- Covers the place on a welding robot's wrist where cables and water hoses are clamped and fan out, next to the gun.
- Datum: the clamp's centre, on the plate that carries it; x points toward the gun.
- The clamp is 30 mm long, 88 wide and 67 high. Two M6 screws go down through it at 36 mm to either side, and may hold this part as well.
- The plate is 6 mm thick. It is 146 mm wide up to 13 mm behind the clamp's centre, and narrows in a curve from there on. The housing below it does much the same.
- The leads come in from behind, above the plate, and go out toward a socket 140 mm ahead. Both ways must stay open as the wrist swings.
- Shield at least 90 mm behind the clamp and 40 ahead.
- Heavy spatter; moves at up to 120°/s. 1,000 a year.

Spatter falls on the top and sides, while the leads need both ends free. That makes a U-shaped hood. I cut it by laser from 2 mm S235 and fold it twice, which needs no welding and no press tool.

The top is 150 mm long, from 100 behind the clamp to 50 ahead. It rests on the clamp and shares its screws through two 6.6 mm holes, 72 mm apart, so the plate needs no further threads.

The sides are 72 mm high overall. With the clamp at 67 mm they reach 3 mm below the plate's upper face, and so overlap its edge where it is full width, instead of leaving a slot for spatter. They stand 153 mm apart inside, which leaves 3.5 mm on each side there, and they touch nothing. Further forward the plate curves away and a gap stays open below.

Tumbling takes the burr off the open ends, where the leads rub. Powder coating follows.

The model, in CadQuery:

```python
"""Wrist box, drawn upside down: z = 0 is the top's outer face, 69 mm above the plate, and z points down toward the plate.
x points toward the gun, as in the brief, but x = 0 lies 25 mm behind the clamp's centre."""

import cadquery as cq

CLEARANCE = {6: 6.6}
DRESS_CLAMP_WIDTH = 88
WRIST_CLAMP_X = 130 - 105
LENGTH, WIDTH, HEIGHT = 150, 148, 72

t = 2
r = 1.25 * t

inside = (
    cq.Workplane("XY", origin=(0, 0, t))
    .box(LENGTH, WIDTH + 2 * r, HEIGHT - t, centered=(True, True, False))
    .edges("|X and <Z")
    .fillet(r)
)
bolt_holes = (
    cq.Workplane("XY")
    .pushPoints([(WRIST_CLAMP_X, 8 - DRESS_CLAMP_WIDTH / 2), (WRIST_CLAMP_X, DRESS_CLAMP_WIDTH / 2 - 8)])
    .circle(CLEARANCE[6] / 2)
    .extrude(t)
)

piece = (
    cq.Workplane("XY")
    .box(LENGTH, WIDTH + 2 * (r + t), HEIGHT, centered=(True, True, False))
    .edges("|X and <Z")
    .fillet(r + t)
    .cut(inside)
    .cut(bolt_holes)
)

result = piece
```
